Small switches and connector panels are screwed to the side of an aluminium beam, at places we set during assembly. What we lack is the nut inside the beam's slot: 2,100 a year.

From the beam's side face inward, the slot has a mouth 5 mm wide between lips 1.2 mm thick, then widens to 8.4 mm, with its floor at 3.8 mm. The nut is slid in from the beam's end. Each switch or panel has two M3 screws, 20 mm apart along the slot, whose tips reach 3.3 mm below the side face. The switch or panel must clamp on the beam itself, and the nut must not turn while the screws are tightened. Dry, indoors.

One bar with both threads replaces two loose nuts: it keeps the 20 mm spacing and can't turn. It is 30 mm long, which leaves 5 mm beyond each thread's centre.

I saw it from bright flat of 5/16 inch. That is 7.94 mm wide and slides in the 8.4 mm slot without any work on its edges. Free-cutting 11SMnPb30 suits so many small threads, and zinc plating protects it.

The slot has only 2.6 mm of height behind its lips, so the body is 2.3 mm thick. For more thread, the shoulders are milled to leave a neck 4.6 mm wide and 0.9 mm high, which stands in the mouth. It stays 0.3 mm below the side face, so the switch is drawn against the beam and not the bar. Each screw gets 3 mm of thread, one diameter.

CAD program (CadQuery, mm):

```python
"""Slot bar. The nut of a switch or of a panel; z = 0 bears on the side slot's lips."""

import cadquery as cq

M3_D = 3
BAR_W, BAR_L, BAR_T = 7.938, 30, 2.3                # from 5/16 inch flat
BAR_NECK_W, BAR_NECK, BAR_HOLES = 4.6, 0.9, (-10, 10)

result = (
    cq.Workplane("XY")
    .rect(BAR_W, BAR_L)
    .extrude(-BAR_T)
    .union(cq.Workplane("XY").rect(BAR_NECK_W, BAR_L).extrude(BAR_NECK))
    .cut(
        cq.Workplane("XY", origin=(0, 0, -BAR_T - 1))
        .pushPoints([(0, y) for y in BAR_HOLES])
        .circle(M3_D / 2)
        .extrude(BAR_T + BAR_NECK + 2)
    )
)
```
